Four quadcopter arms are clamped from above by this plate, which also carries the flight electronics. Measure in mm from the middle of the electronics, y to the nose.

- Arms, 13 wide, lie beneath, the front pair 16° ahead of the beam and the rear pair 42° behind it.
- Their M3 screws come from below at (±41.5, 36.9), (±17.5, 30.0), (±40.2, -62.2) and (±13.4, -38.1). An outer screw pulls with up to 75 N.
- Each ends in a press nut that stays in this plate: shank 4.54 across and 1.8 long, head 6.6 across. The shank mustn't touch the arm.
- Electronics: M2 on a 20 square, M3 on a 30.5 square, and 3 mm holes on a 25.5 square turned 45°.
- Posts 5 across stand at (±17.7, 43.5) and (±16, -62.5); stay clear of them.
- 300 a year, for outdoor use, as light as possible.

The nut's shank sets the thickness: 2 mm sheet covers its 1.8 and leaves 0.2 above the arm. The sheet is 7075-T6, milled and anodised, and the nut seats are reamed to 4.5 for a press fit of 0.04.

The nuts' heads lie on top, so a pulling screw draws them onto the plate and can't pull them out. Solid metal reaches 4 from each nut's centre, past the head's 3.3 radius.

Elsewhere, pockets from below leave a 0.7 skin to save mass, with the top face flat for the electronics. The outline is four lobes over the arms, each ending 5 past its outer screw, joined by a waist 47 wide. Large radii of 30 and 33 between the lobes, front and rear, avoid sharp notches and pass clear of the posts.

The part in FreeCAD (millimetres):

```python
"""Middle plate."""

import FreeCAD as App
import Part
from FreeCAD import Vector
from math import cos, radians, sin, sqrt, tan


class Arm:
    def __init__(self, x, y, sweep, bolts):
        self.x = x
        self.y = y
        self.sweep = sweep
        self.bolts = bolts


middle_t = 2
sides = (1, -1)  # right, left
m2_clear, m3_clear = 2.2, 3.2
motor_diagonal = 300
front = Arm(117, 58.5, 16, (78.5, 103.5))
rear_motor_x = 116
rear = Arm(rear_motor_x, front.y - sqrt(motor_diagonal**2 - (front.x + rear_motor_x) ** 2), -42, (102, 138))
arm_w = 13
waist_x = 23.5
lobe_past_bolt, lobe_r = 5, 2.5
waist_r = (6, 10)  # at the front and rear arms
crotch_r = (30, 33)  # of the middle plate, between the front and between the rear arms
stack_squares = (20, 25.5, 30.5)  # flight controller and transmitter patterns: M2, M2, M3
turned_square_d = 3
nut_seat_d = 4.5
plate_skin = 0.7
pocket_r = 1.3
nut_land = 4
lobe_rim = 1.5
middle_pockets = (
    [[(7.5, 15), (7.5, 7.5), (15, 7.5), (15, -7.5), (7.5, -7.5), (7.5, -15)],
     [(13.5, 31.2), (13.5, 25.8), (21.5, 25.8), (21.5, 18.5), (4, 18.5), (3, 21)]],
    [[(0.6, -21), (3, -21), (4, -18.5), (21.5, -18.5), (21.5, -34), (9.3, -34), (9.3, -44.5), (0.6, -44.5)]])


def on_arm(arm, along, across=0):
    """The place of a point of the right arm, given from its motor centre."""
    a = radians(arm.sweep)
    return arm.x + along * cos(a) - across * sin(a), arm.y + along * sin(a) + across * cos(a)


def arm_edge_at(arm, side, x):
    """Where the front (side 1) or rear (side -1) edge of the right arm crosses x."""
    a = radians(arm.sweep)
    return x, arm.y + (x - arm.x) * tan(a) + side * arm_w / 2 / cos(a)


def pairs(*points):
    """Each point and its twin on the left side."""
    return [(side * x, y) for x, y in points for side in sides]


def square(side, y=0):
    return pairs((side / 2, y + side / 2), (side / 2, y - side / 2))


def about_y(half):
    """The corners of an outline that is symmetric about the Y axis, from its right half."""
    return [*half, *[(-x, *rest) for x, *rest in reversed(half) if x]]


def about_x(half):
    return [*half, *[(x, -y, *rest) for x, y, *rest in reversed(half) if y]]


def outline(corners, radius=0):
    """A face through corners (x, y) or (x, y, radius)."""
    points = [Vector(corner[0], corner[1], 0) for corner in corners]
    radii = [(*corner, radius)[2] for corner in corners]
    arcs = []
    for before, p, after, r in zip(points[-1:] + points[:-1], points, points[1:] + points[:1], radii):
        u = (before - p).normalize()
        v = (after - p).normalize()
        half_angle = u.getAngle(v) / 2
        setback = r / tan(half_angle)
        middle = p + (u + v).normalize() * (r / sin(half_angle) - r)
        arcs.append((p + u * setback, middle, p + v * setback))
    edges = []
    for arc, following in zip(arcs, arcs[1:] + arcs[:1]):
        edges.append(Part.Arc(*arc).toShape())
        edges.append(Part.LineSegment(arc[2], following[0]).toShape())
    return Part.Face(Part.Wire(edges))


def holes(d, places):
    return [Part.makeCylinder(d / 2, middle_t, Vector(x, y, 0)) for x, y in places]


def pockets(central, beside):
    """Each pocket's corners, from the right halves."""
    return [*map(about_y, central), *[[(side * x, y) for x, y in corners] for corners in beside for side in sides]]


def lobe_pockets(land):
    """A plate's pocket between the two bolts of each right arm."""
    half = arm_w / 2 - lobe_rim
    return [[on_arm(arm, *corner) for corner in about_x([(-arm.bolts[0] - land, half), (land - arm.bolts[1], half)])] for arm in (front, rear)]


def pocket_faces(corner_lists):
    return [outline(corners, pocket_r) for corners in corner_lists]


def lobes():
    """The plate's right edge: front lobe, waist and rear lobe."""
    tip = lambda arm: [(*on_arm(arm, lobe_past_bolt - arm.bolts[0], side * arm_w / 2), lobe_r) for side in sides]
    return [*tip(front), (*arm_edge_at(front, -1, waist_x), waist_r[0]), (*arm_edge_at(rear, 1, waist_x), waist_r[1]), *tip(rear)]


arm_bolts = pairs(*[on_arm(arm, -bolt) for arm in (front, rear) for bolt in arm.bolts])
half_diagonal = stack_squares[1] / sqrt(2)
turned_square = [(half_diagonal, 0), (-half_diagonal, 0), (0, half_diagonal), (0, -half_diagonal)]
middle_plate_pockets = pockets(middle_pockets[0], [*middle_pockets[1], *lobe_pockets(nut_land)])

edge = [(*arm_edge_at(front, 1, 0), crotch_r[0]), *lobes(), (*arm_edge_at(rear, -1, 0), crotch_r[1])]
plate = outline(about_y(edge)).extrude(Vector(0, 0, middle_t))
plate = plate.cut([
    *holes(nut_seat_d, arm_bolts),
    *holes(m2_clear, square(stack_squares[0])),
    *holes(turned_square_d, turned_square),
    *holes(m3_clear, square(stack_squares[2])),
])
plate = plate.cut([face.extrude(Vector(0, 0, middle_t - plate_skin)) for face in pocket_faces(middle_plate_pockets)])

result = plate
Part.show(result)
```
